This part turns the middle joint of a robot's hollow wrist and carries the housing beyond it. Datum: the point where the gear axes meet; z along this part's axis, x through the middle of a tooth, in mm; angles count from x about z.

- Driven by an equal bevel gear: 24 teeth, pitch diameter 88, 120° between the axes. Peak 60 N m.
- Outside: bearing 80 × 96 × 8 at z 37 to 45, then a seal ring of 80 bore to z 52.
- The next housing, bore 78, sits at z 52 to 78. It is turned by a 6 × 6 × 14 key at z 61 and 22.5°, and held by four M6 cone-point screws at z 62 and 45°, 135°, 225° and 315°. It must sit tight against the seal ring and come off cold.
- Inside, a tube of 49.8 turns in bearings 50 × 66 × 8 at z 27 to 35 and 70 to 78, each with a 0.5 shim. Its four M4 screws, 90° apart at z 60, must be reachable from outside.
- Grease; 300 a year.

Gear and hub are one piece, because a joint between them would cost length and add play. At 60 N m the teeth carry 60 / 0.041 = 1.46 kN on a face only 7 mm wide, so I use case-hardened 16MnCr5. The blank is turned from hollow bar, its straight teeth are milled, and after hardening the seats are ground. Each of the three bearing seats has a groove 1.5 mm wide and 0.3 mm deep at its shoulder, where the wheel runs out. In a plain corner the wheel would leave a radius: if that is 0.3 mm, a shim with 0.05 mm of room round it rides up by 0.13 mm and does not lie flat. Outside, the bearing's own ring could stand off its shoulder in the same way.

Outside, the diameter steps from 85 to 80 to 78 mm, so each neighbour slides over the smaller seats before it. The last seat is 0.02 mm under the housing's bore, for a hand fit. Inside, a 61 mm land between two 66 mm seats stops both bearings and their shims.

The key's pocket is 4 mm deep and leaves 4.5 mm of wall. Four cone seats lie 0.3 mm nearer the gear than the housing's screws, so tightening wedges the housing against the seal ring. Between them, four 10 mm holes let a key reach the inner tube's screws.

The part in CadQuery (millimetres):

```python
"""Link hub."""

import math
import cadquery as cq


def sin(degrees):
    return math.sin(math.radians(degrees))


def cos(degrees):
    return math.cos(math.radians(degrees))


def tan(degrees):
    return math.tan(math.radians(degrees))


WRIST_ANGLE = 60
HOUSING_SLIP = 0.02  # the next housing slides onto this hub by hand
BEARING_FIT = 0.025
LEAD = 0.4  # lead-in chamfer
JIG_POINT = 118

BEARING_WIDTH = 8
INNER_BEARING = (50, 66)
OUTER_BEARING = (80, 96)
SHOULDER_STEP = 5  # a shoulder stands this much over a bearing's bore, or under its outside
RELIEF = (1.5, 0.3)  # the groove at each bearing seat's shoulder, where the grinding wheel runs out: width and depth
INNER_AT = 27
BEND_AT = 37
LINK_AT = 70
SHIM = 0.5
BEVEL_BACKLASH = 0.04
RETAINER = 6
TRACK = RETAINER + 1  # width of the hardened seal ring
LINK_SEAT = 78
TIP_SCREW_AT = 62
RADIAL_ANGLES = (45, 135, 225, 315)
CONE_SEAT = 7
CONE_OFFSET = 0.3
TIP_KEY, TIP_KEY_AT, TIP_KEY_ANGLE, TIP_KEY_DEPTH = (6, 14), 61, 22.5, 4  # the key that clocks and turns the next housing: width and length; then z, angle and depth of its pocket
LINK_SCREW_AT = 60
LINK_SCREW_ANGLES = (0, 90, 180, 270)
LINK_ACCESS = 10

# Straight bevel gear whose apex is the origin; 20 degrees, with stub teeth
TEETH = 24
RADIUS = 44
FACE = 7
ROOT_RADIUS = 1.25
CONE = 90 - WRIST_ANGLE / 2
MODULE = 2 * RADIUS / TEETH
DISTANCE = RADIUS / sin(CONE)
TOE = 1 - FACE / DISTANCE


def point(height, scale=1):
    """r and z on the back cone, so high over the pitch cone."""
    return scale * (RADIUS + height * cos(CONE)), scale * (DISTANCE * cos(CONE) - height * sin(CONE))


def flank():
    """Three points (across, height) of a gap's flank at the heel, from the root up: the involute of the back cone."""
    pitch, points = RADIUS / cos(CONE), []
    for height in (-1.2 * MODULE, -0.1 * MODULE, MODULE):
        roll = math.acos(min(1, pitch * cos(20) / (pitch + height)))
        turn = (math.pi * MODULE / 2 + BEVEL_BACKLASH) / (2 * pitch) - tan(20) + math.radians(20) + math.tan(roll) - roll
        points.append(((pitch + height) * math.sin(turn), height - (pitch + height) * (1 - math.cos(turn))))
    return points


def section(scale):
    """The plane across the gap on +x, at that share of the cone distance: x across, y the height."""
    r, z = point(0, scale)
    return cq.Plane(origin=(r, 0, z), xDir=(0, -1, 0), normal=(sin(CONE), 0, cos(CONE)))


def make_gap():
    wires = []
    for scale in (TOE - 0.07, 1.1):
        low, middle, high = [(x * scale, y * scale) for x, y in flank()]
        outline = (
            cq.Workplane("XY")
            .moveTo(*low)
            .threePointArc(middle, high)
            .lineTo(high[0], high[1] + 1)
            .lineTo(-high[0], high[1] + 1)
            .lineTo(-high[0], high[1])
            .threePointArc((-middle[0], middle[1]), (-low[0], low[1]))
            .close()
        )
        root = outline.vertices("<Y").vals()
        wire = outline.val().fillet2D(ROOT_RADIUS * min(1, scale * 1.25), root)
        wires.append(wire.moved(cq.Location(section(scale))))
    return cq.Solid.makeLoft(wires, True)


def around(tool, angles):
    """Copies of a tool, turned about z."""
    shape = tool.val()
    return cq.Workplane("XY").newObject([shape.rotate((0, 0, 0), (0, 0, 1), angle) for angle in angles])


# The turned blank
back_r = 85 / 2
journal_r = (OUTER_BEARING[0] + BEARING_FIT) / 2
seat_r = (LINK_SEAT - HOUSING_SLIP) / 2
bore_r = INNER_BEARING[1] / 2
shoulder_r = (INNER_BEARING[1] - SHOULDER_STEP) / 2
track_end = BEND_AT + BEARING_WIDTH + TRACK - 0.2
top = LINK_AT + BEARING_WIDTH
inner_shoulder = INNER_AT + BEARING_WIDTH + SHIM
link_shoulder = LINK_AT - SHIM
dish = point(-1.65 * MODULE, TOE)  # where the cone inside the teeth ends

profile = [
    # face cone and back cone, down to the body behind the teeth
    point(0.85 * MODULE, TOE),
    point(0.85 * MODULE),
    point((back_r - RADIUS) / cos(CONE)),
    # outside, upward
    (back_r, BEND_AT - LEAD),
    (back_r - LEAD, BEND_AT),
    (journal_r - RELIEF[1], BEND_AT),
    (journal_r - RELIEF[1], BEND_AT + RELIEF[0]),
    (journal_r, BEND_AT + RELIEF[0]),
    (journal_r, track_end - LEAD),
    (journal_r - LEAD, track_end),
    (seat_r, track_end),
    (seat_r, top - LEAD),
    (seat_r - LEAD, top),
    # inside, downward
    (bore_r + LEAD, top),
    (bore_r, top - LEAD),
    (bore_r, link_shoulder + RELIEF[0]),
    (bore_r + RELIEF[1], link_shoulder + RELIEF[0]),
    (bore_r + RELIEF[1], link_shoulder),
    (shoulder_r + LEAD, link_shoulder),
    (shoulder_r, link_shoulder - LEAD),
    (shoulder_r, inner_shoulder + LEAD),
    (shoulder_r + LEAD, inner_shoulder),
    (bore_r + RELIEF[1], inner_shoulder),
    (bore_r + RELIEF[1], inner_shoulder - RELIEF[0]),
    (bore_r, inner_shoulder - RELIEF[0]),
    (bore_r, dish[1] + LEAD),
    (bore_r + LEAD, dish[1]),
    dish,
]
hub = cq.Workplane("XZ").polyline(profile).close().revolve(360, (0, 0, 0), (0, 1, 0))

# The teeth; a tooth lies on +x, not a gap
gap = cq.Workplane(obj=make_gap())
hub = hub.cut(around(gap, [360 * (k + 0.5) / TEETH for k in range(TEETH)]))

# Seats for the cone-pointed screws of the next housing
r, sink_r, screw_depth = 2.5 / 2, CONE_SEAT / 2, 3
face_r = LINK_SEAT / 2
cone_seat = (
    cq.Workplane("XZ", origin=(0, 0, TIP_SCREW_AT - CONE_OFFSET))
    .polyline([
        (face_r, 0),
        (face_r, sink_r),
        (face_r + r - sink_r, r),
        (face_r - screw_depth, r),
        (face_r - screw_depth - r / tan(JIG_POINT / 2), 0),
    ])
    .close()
    .revolve(360, (0, 0, 0), (1, 0, 0))
)
hub = hub.cut(around(cone_seat, RADIAL_ANGLES))

# Access holes to the link screws
access = (
    cq.Workplane("YZ", origin=(face_r, 0, LINK_SCREW_AT))
    .circle(LINK_ACCESS / 2)
    .extrude(-9.5)
)
hub = hub.cut(around(access, LINK_SCREW_ANGLES))

# Key pocket, DIN 6885 A
key_width, key_length = TIP_KEY
key = (
    cq.Workplane("YZ", origin=(face_r - TIP_KEY_DEPTH, 0, TIP_KEY_AT))
    .slot2D(key_length, key_width, 90)
    .extrude(key_width)
)
hub = hub.cut(around(key, [TIP_KEY_ANGLE]))

result = hub
```
